Frames inside a rectangular vacuum chamber hold its thin walls apart against the air. Design one of them.

- The chamber is 490.5 x 330.5 mm inside, with 5 mm corner radii and 4.76 mm steel walls. The frame slides in from the rear.
- Keep a passage of 420 x 270 mm clear for the load, with corners of up to 20 mm radius. Its lower edge is 30.2 mm above the floor's inner face.
- Two tray rails, 3.04 mm thick, lie on that lower edge. Each has a slot 10.3 mm wide and 10.1 long, centred 158 mm from the middle, which must locate the frame.
- Two weld beads run along the floor, 220 mm either side of the middle.
- Frames stand 230 mm apart, so each takes 0.1013 x 230 = 23.3 N/mm from the roof. Keep 1.5 on yield.
- 400 a year.

Each frame is a closed ring that takes the wall load in bending. Over the 454 mm between the middles of its sides, 23.3 x 454² / 8 = 600 N·m. The corners take about 310 N·m of that and leave 290 N·m at mid-span.

I laser-cut the ring in one piece from 9.53 mm S235 plate, so the corners carry their moment without a weld.

The passage leaves the top member only 28.7 mm deep. Alone it would see 290,000 x 6 / (9.53 x 28.7²) = 220 MPa, too close to yield. Stitch-welded to the roof, with about 150 mm of plate working alongside, it drops to about 93 MPa. Those welds are structural.

Two tabs, 10 mm wide and 2 mm high, enter the rails' slots and stay below the running surface. Half-round notches of 6 mm radius clear the floor's beads. A gap of 1.5 mm at the sides and top lets the frame slide in.

CAD program (build123d, mm):

```python
"""Inner frame, drawn flat with Y up; the origin is the middle of the passage, 165.2 mm above the floor's inner face."""

from build123d import *

WALL = 4.76
PLATE = 9.53
WIDTH = 500
HEIGHT = 340
SHELL_BEND = 5  # the tightest inside radius in this plate
FLOOR_SEAMS, SEAM_NOTCH = 440, 6  # both long seams lie underneath; the inner frames clear their beads
ROOT_GAP = 1.5  # at the long seams, and beside and over the frames
OPENING = (420, 270, 20)  # width, height and corner radius in every frame
TRACK_X = 158  # from the middle to each tab, and to the rail's slot that it enters
TAB_WIDTH, TAB_HEIGHT = 10, 2


def grown(outline, by):
    width, height, radius = outline
    return width + 2 * by, height + 2 * by, radius + by


SHELL_OUTLINE = (WIDTH, HEIGHT, SHELL_BEND + WALL)
SHELL_INSIDE = grown(SHELL_OUTLINE, -WALL)


def frame_outline():
    width, height, radius = SHELL_INSIDE
    with BuildSketch() as outline, Locations((0, -ROOT_GAP / 2)):
        RectangleRounded(width - 2 * ROOT_GAP, height - ROOT_GAP, radius - ROOT_GAP)
    return outline.sketch


with BuildPart() as frame:
    with BuildSketch():
        add(frame_outline())
        RectangleRounded(*OPENING, mode=Mode.SUBTRACT)
        with Locations((0, -OPENING[1] / 2)), GridLocations(2 * TRACK_X, 0, 2, 1):
            Rectangle(TAB_WIDTH, 2 * TAB_HEIGHT)
        with Locations((0, WALL - HEIGHT / 2)), GridLocations(FLOOR_SEAMS, 0, 2, 1):
            Circle(SEAM_NOTCH, mode=Mode.SUBTRACT)
    extrude(amount=PLATE)

result = frame.part
```
